Design the lid of a 445 mm wide steel battery case. It comes off only for battery changes, and should then need as few screws as possible.

It lies on two wall flanges, each 16.5 mm wide, at the left and right edges. Take their top as z = 0 and the free edge of the rear panel's flange as y = 0, with y running forwards. That rear flange reaches back to y = -10, is 1.5 mm thick and has its underside at z = 0. Below it there is free space back to y = -7 between the wall flanges. The front panel's flange begins at y = 309. M3 threads wait in the wall flanges at x = ±214.5, y = 254.3. Between the wall flanges nothing inside rises above z = -3, and from y = 300 to 309 nothing above z = -12.

The case fills a 2U rack space, so the top must stay below z = 2. Indoors, IP20 (12.5 mm probe). 2,000 a year.

Two threads are given, both near the front, so the rear edge must hold itself. I let a lip 376 mm wide reach 6.3 mm under the rear panel's flange. Two shallow bends step it down by 1.4 mm, a little more than the sheet, so that it bears under the flange once both are painted. The user tilts the lid, pushes the lip in and lowers the front.

The lid is 1.2 mm DC01 steel, 445 x 307.6 mm, with a seam of 0.7 mm at each end, and 1.7 mm along the turned edge. The front edge turns down, 10 mm overall, to stiffen it. Round-ended reliefs 2.5 mm wide part the lip and the turned edge from the flat margins on the walls. The lip has a 15 mm notch in its middle; the opening left there is 10.7 mm the other way, so the probe does not pass.

The countersinks are 5.6 mm wide and leave a 0.4 mm land. The M3 heads stand 0.35 mm proud, at z = 1.55. It is laser cut, countersunk, folded and powder coated, with the countersinks masked so that the screws bond the lid to the tray.

The model, in FreeCAD:

```python
"""Lid. Its origin is the middle of its underside, which lies at y = 154.5, z = 0 in the case."""

from math import cos, radians, sin, tan

import FreeCAD as App
import Part
from FreeCAD import Vector

WIDTH = 445
DEPTH = 346
T = 1.2
R = 1.2
SCREW_X = WIDTH / 2 - 8
REAR_RIM, FRONT_RIM = 10, 27  # top flanges of the panels
SEAM, LID_CORNER = 0.7, 1
LID_L = DEPTH - REAR_RIM - FRONT_RIM - 2 * SEAM
LIP_W, LIP_NOTCH, LIP_OUT = 376, 15, 7
RAMP_IN, RAMP_L, RAMP_ANGLE = 8, 7, 11.5  # steps the lip down by the sheet and its coats, so that it bears under the rear panel's flange
RELIEF_W, LIP_RELIEF, SKIRT_RELIEF = 2.5, 10, 5
SKIRT_H, SKIRT_IN = 10, 1  # turned-down far edge
LID_SCREW_Y = LID_L / 2 - 54
LID_HOLE, M3_SINK = 4, 5.6  # hole and 90 degree countersink for the cone of a DIN 965 M3 head
SIDES = (-1, 1)


def lid_reliefs():
    """Round-ended slots beside the lip and the skirt."""
    slots = []
    r = RELIEF_W / 2
    for j, depth in ((-1, LIP_RELIEF), (1, SKIRT_RELIEF)):
        s = depth - r
        outline = Part.Wire([
            Part.LineSegment(Vector(r, -s, 0), Vector(r, s, 0)).toShape(),
            Part.Arc(Vector(r, s, 0), Vector(0, depth, 0), Vector(-r, s, 0)).toShape(),
            Part.LineSegment(Vector(-r, s, 0), Vector(-r, -s, 0)).toShape(),
            Part.Arc(Vector(-r, -s, 0), Vector(0, -depth, 0), Vector(r, -s, 0)).toShape(),
        ])
        slot = Part.Face(outline).extrude(Vector(0, 0, T))
        for i in SIDES:
            slots.append(slot.translated(Vector(i * (LIP_W + RELIEF_W) / 2, j * LID_L / 2, 0)))
    return slots


near, far = -LID_L / 2, LID_L / 2
ramp_end = (near + RAMP_IN - RAMP_L * cos(radians(RAMP_ANGLE)), T / 2 - RAMP_L * sin(radians(RAMP_ANGLE)))
skirt = far - SKIRT_IN - T / 2
mitre = T / 2 * tan(radians(RAMP_ANGLE / 2))

# corners of the folded section, on the inside and the outside of each bend
lip_in, lip_out = (ramp_end[0] - mitre, ramp_end[1] + T / 2), (ramp_end[0] + mitre, ramp_end[1] - T / 2)
ramp_in, ramp_out = (near + RAMP_IN + mitre, 0), (near + RAMP_IN - mitre, T)
skirt_in, skirt_out = (skirt - T / 2, 0), (skirt + T / 2, T)

section = [
    (near - LIP_OUT, lip_in[1]),
    lip_in,
    ramp_out,
    skirt_out,
    (skirt_out[0], T - SKIRT_H),
    (skirt_in[0], T - SKIRT_H),
    skirt_in,
    ramp_in,
    lip_out,
    (near - LIP_OUT, lip_out[1]),
]
outline = Part.makePolygon([Vector(-LIP_W / 2, y, z) for y, z in section + section[:1]])
sheet = Part.Face(outline).extrude(Vector(LIP_W, 0, 0))
for corners, radius in (((lip_in, ramp_in, skirt_in), R), ((lip_out, ramp_out, skirt_out), R + T)):
    bends = [
        min(sheet.Edges, key=lambda e: e.CenterOfMass.distanceToPoint(Vector(0, y, z)))
        for y, z in corners
    ]
    sheet = sheet.makeFillet(radius, bends)

# flat margins that lie on the walls
margins = Part.makeBox(WIDTH, LID_L, T, Vector(-WIDTH / 2, near, 0))
margins = margins.makeFillet(LID_CORNER, [e for e in margins.Edges if e.BoundBox.ZLength > T / 2])
margins = margins.cut(Part.makeBox(LIP_W, LID_L, T, Vector(-LIP_W / 2, near, 0)))
for slot in lid_reliefs():
    margins = margins.cut(slot)

lid = sheet.multiFuse(margins.Solids)
lid = lid.cut(
    Part.makeBox(LIP_NOTCH, 2 * LIP_RELIEF, SKIRT_H, Vector(-LIP_NOTCH / 2, near - LIP_RELIEF, -SKIRT_H / 2))
)
sink = (M3_SINK - LID_HOLE) / 2
for i in SIDES:
    lid = lid.cut(Part.makeCylinder(LID_HOLE / 2, T, Vector(i * SCREW_X, LID_SCREW_Y, 0)))
    lid = lid.cut(Part.makeCone(LID_HOLE / 2, M3_SINK / 2, sink, Vector(i * SCREW_X, LID_SCREW_Y, T - sink)))

result = lid.removeSplitter()
Part.show(result)
```
